- Upright side plate of a pipetting robot's frame, one at each side: 800 a year.
- Datum: x from the centreline, y rearward from the column's front face, z from the bench.
- Cross members end on its inner face, x = 74: column plate (y = 52 to 62, z = 27 to 507), head plate (y = -10 to 0, z = 333 to 507), motor bridge (y = -94 to 62, z = 507 to 517), head ledge (y = -100 to -11, z = 335 to 375), rear panel flange (y = 126 to 147).
- Base below at z = 27, cap above at z = 566, housing wall outside at x = 90.
- A brake strip lies on the inner face, y = 17 to 27, z = 60 to 240.
- A pull-off front cover has 8.8 mm bosses ending at y = -100, z = 375 and 537. The plate must hold and carry it.
- Plates move in front of y = 0, below z = 320.
- A 1.5 mm panel is screwed to the column's front edge (y = 0 to 1.5) and under the arm (z = 320 to 321.5).
- Also screwed on: a circuit board to the front edge, y = -100, at z = 557; the front cover's safety switch to the right plate's inner face, at y = -90, z = 528; the housing's side shells and cap to the outer face.
- Load: tip pressing lifts the ledge with 384 N at y = -58.
- It conducts the frame's earth. The machine may weigh 25 kg.

The plate has to reach 100 mm forward over the moving plates and hold five cross members in line. A flat plate does this without bends or welds, so it is laser-cut from 8 mm 6061, then drilled, reamed and tapped in a jig.

- **Thickness:** the edges set it. 8 mm leaves 2 mm each side of an M4 thread and 0.95 mm beside the 6.1 mm seats for the cover's magnets.
- **Strength:** if the 78.5 mm strip under the arm's window took the load alone, it would see 384 × 37 / (8 × 78.5² / 6) = 1.7 MPa.
- **Windows:** six openings save 44,500 mm² × 8 mm, or about 0.96 kg a plate, and avoid the joints and the brake strip.
- **Joints:** 5 mm dowels place the main cross members, and M4 screws clamp them.
- **Lug:** it stands 6 mm forward under the cover's lower boss and catches the cover if the magnets slip.
- **One part for both sides:** face holes go straight through and edge holes are centred, so the plate has no hand.
- **Finish:** bare, so the joints conduct.

CAD program (CadQuery, mm):

```python
"""Cheek."""

import cadquery as cq

SIDES = (-1, 1)
THREAD_PITCH = {3: 0.5, 4: 0.7}
CLEARANCE = {3: 3.4, 4: 4.5}
DOWEL = 5  # in reamed holes
BASE_Z = 27
CHIN_Z = 320
CAP_Z = 566
MAGNET_Z = (375, 537)
PANEL_T = 1.5
CHEEK_X, CHEEK_T, CHEEK_Y = 74, 8, (-100, 146)
FRAME_Z = CHIN_Z + PANEL_T
PLATE_T = 10
SPINE_Y = 52
BRIDGE_Z = 507
AXIS_Y = -58
UP = (0, 0, 1)
BACK = (0, 1, 0)

CHEEK_MID = CHEEK_X + CHEEK_T / 2
SPINE_MID = SPINE_Y + PLATE_T / 2

# Through holes, at each (y, z)
SPINE_SCREWS = [(SPINE_MID, z) for z in (45, 190, 335, 480)]
BRIDGE_SCREWS = [(y, BRIDGE_Z + PLATE_T / 2) for y in (-85, -20, 50)]
HEAD_PLATE_SCREWS = [(-PLATE_T / 2, z) for z in (350, 485)]
LEDGE_SCREWS = [(AXIS_Y + s * 20, 353) for s in SIDES]
REAR_SCREWS = [(135, z) for z in (60, 300, 540)]
CAP_SCREWS = [(-80, 555), (105, 555)]
FLANGE_SCREWS = [(-56, 390), (-56, 535)]
INTERLOCK_SCREWS = [(-90, 528 + s * 4.75) for s in SIDES]  # for the switch that cuts the motors' supply when the front cover is off
SPINE_PINS = [(SPINE_MID, z) for z in (60, 465)]
BRIDGE_PINS = [(y, BRIDGE_Z + PLATE_T / 2) for y in (-70, 15)]
HEAD_PLATE_PINS = [(-PLATE_T / 2, z) for z in (365, 470)]
LEDGE_PINS = [(AXIS_Y + s * 32, 353) for s in SIDES]

# Threads in the edges of the plate
BASE_SCREWS = [(CHEEK_MID, y, BASE_Z) for y in (25, 70, 105)]
PANEL_SCREW = (CHEEK_MID, PANEL_T, 37)
EAR_SCREW = (CHEEK_MID, -34, FRAME_Z)
FRONT_BOARD_SCREW = (78, CHEEK_Y[0], 557)


def drill(body, places, d):
    """Holes through the plate, at each (y, z)."""
    tool = cq.Workplane("YZ", origin=(CHEEK_X, 0, 0)).pushPoints(places).circle(d / 2).extrude(CHEEK_T)
    return body.cut(tool)


def tap(body, place, inward, d, depth):
    """Blind threads, drilled three pitches deeper."""
    plane = cq.Plane(origin=place, xDir=(1, 0, 0), normal=inward)
    thread = cq.Workplane(plane).circle(d / 2).extrude(depth)
    core = cq.Workplane(plane).circle((d - THREAD_PITCH[d]) / 2).extrude(depth + 3 * THREAD_PITCH[d])
    return body.cut(thread.union(core))


front, back = CHEEK_Y
lug = MAGNET_Z[0] - 4.7  # catches the front cover under its lower boss

# A third number rounds that corner
corners = [(PANEL_T, BASE_Z), (back, BASE_Z), (back, CAP_Z, 4), (front, CAP_Z, 2), (front, lug), (front - 6, lug, 2),
           (front - 6, lug - 8, 2), (front, lug - 8), (front, FRAME_Z, 2), (PANEL_T, FRAME_Z, 8)]
cheek = (
    cq.Workplane("YZ", origin=(CHEEK_X, 0, 0))
    .polyline([c[:2] for c in corners])
    .close()
    .extrude(CHEEK_T)
)
for y, z, r in (c for c in corners if len(c) == 3):
    cheek = cheek.edges(cq.selectors.NearestToPointSelector((CHEEK_MID, y, z))).fillet(r)

for y, z, w, h in ((40, 142, 18, 190), (27, 365, 34, 230), (97, 175, 58, 240), (97, 425, 58, 200), (-56, 450, 70, 100), (-25, 545, 40, 22)):
    hand_hole = cq.Workplane("YZ", origin=(CHEEK_X, y, z)).rect(w, h).extrude(CHEEK_T).edges("|X").fillet(6)
    cheek = cheek.cut(hand_hole)  # hand holes

cheek = drill(cheek, SPINE_SCREWS + BRIDGE_SCREWS + HEAD_PLATE_SCREWS + LEDGE_SCREWS, CLEARANCE[4])
cheek = drill(cheek, REAR_SCREWS, CLEARANCE[3])
cheek = drill(cheek, SPINE_PINS + BRIDGE_PINS + HEAD_PLATE_PINS + LEDGE_PINS, DOWEL)
cheek = drill(cheek, INTERLOCK_SCREWS, 2)
cheek = drill(cheek, CAP_SCREWS + FLANGE_SCREWS, 3)

for place in BASE_SCREWS:
    cheek = tap(cheek, place, UP, 4, 10)
cheek = tap(cheek, PANEL_SCREW, BACK, 3, 8)
cheek = tap(cheek, EAR_SCREW, UP, 3, 8)
cheek = tap(cheek, FRONT_BOARD_SCREW, BACK, 3, 8)

# Magnet pockets with a drill point
for z in MAGNET_Z:
    pocket = (
        cq.Workplane("XY", origin=(CHEEK_MID, front, z))
        .polyline([(0, 0), (6.1 / 2, 0), (6.1 / 2, 3), (0, 4.8)])
        .close()
        .revolve(360, (0, 0), (0, 1))
    )
    cheek = cheek.cut(pocket)

result = cheek
```
